A cabinet has a lower and an upper case, both open behind. The panels that close them also keep the cases square and are seen through glass doors.

- Each case has rebates 12 mm deep in the rear edges of its sides, 1942 mm apart between their outer walls.
- The lower case must be closed from its floor, whose top is 42 mm above the case's underside, up to 745 mm. The upper one must be closed from 42 to 1475 mm.
- In the upper case a shelf lies from 726 to 751 mm and can hide a joint. Its pins also let it go 32 mm higher or lower.
- Side panels and two dividers offer edges for fixing, on lines 964 and 300 mm either side of the middle.
- Boards are at most 2440 x 1220 mm.
- 300 cabinets a year, in heated rooms.

One panel for the upper case would be over 1400 mm high, more than a board's 1220. I halve it. Each half is 736.5 high, so the joint falls behind the shelf, and the same panel also covers the lower case. The joint lies at 738.5, so it shows as a fine line if the shelf is moved up or down. One part is then used three times in a cabinet, 900 a year.

It is 12 mm plywood, which fills the rebates flush, and 1941 wide, with 0.5 of play at each side. Glued in, it braces the case against racking.

Twelve countersunk holes for 3.5 mm screws lie on the four fixing lines, at 100, 370 and 640 from the lower edge. They pull the panel onto the sides and dividers while the glue sets. The router drills and cuts it in one set-up. It is painted dark, with the glue faces masked.

The model, in FreeCAD:

```python
"""Back. x = 0 is its middle, y = 0 its front face, z = 0 its lower edge.

That edge lies 8.5 above the underside of the lower case, and 2 and 738.5 above that of the upper case, the hutch.
"""

import FreeCAD as App
import Part
from FreeCAD import Vector

WIDTH, OVERHANG = 2000, 25
HUTCH_OPENING = 1378  # height between the rails
RAIL_H = 42
EDGING_H = 32
PLY = 18
THICK_PLY = 25
BACK_PLY = 12
HOUSED = 6
PLAY = 0.5
BACK_REBATE = 14
DIVIDER_X = 300  # behind the overlap of the doors
CASE_X = WIDTH / 2 - OVERHANG  # outer face of a side
INNER_X = CASE_X - PLY  # its inner face
TOP_RAIL_H = RAIL_H + EDGING_H - THICK_PLY  # the edging laps it
BACK_SCREW = (3.5, 30)
CLEAR = {3: 3.4, 3.5: 4, 4: 4.5, 5: 5.5}
BACK_SCREW_ZS = (100, 370, 640)
BACK_SCREW_XS = [hand * x for hand in (-1, 1) for x in (DIVIDER_X, INNER_X + BACK_REBATE / 2)]
HUTCH_H = RAIL_H + HUTCH_OPENING + TOP_RAIL_H
BACK_H = (HUTCH_H + HOUSED) / 2 - 2 * PLAY  # the hutch's two panels meet behind a shelf


half_width = INNER_X + BACK_REBATE - PLAY
back = Part.makeBox(2 * half_width, BACK_PLY, BACK_H, Vector(-half_width, 0, 0))

# Countersunk clearance holes for the wood screws
holes = []
countersinks = []
for x in BACK_SCREW_XS:
    for z in BACK_SCREW_ZS:
        top = Vector(x, BACK_PLY, z)
        holes.append(Part.makeCylinder(CLEAR[BACK_SCREW[0]] / 2, BACK_PLY, top, Vector(0, -1, 0)))
        countersinks.append(Part.makeCone(BACK_SCREW[0], 0, BACK_SCREW[0], top, Vector(0, -1, 0)))
back = back.cut(holes).cut(countersinks)

result = back
Part.show(result)
```
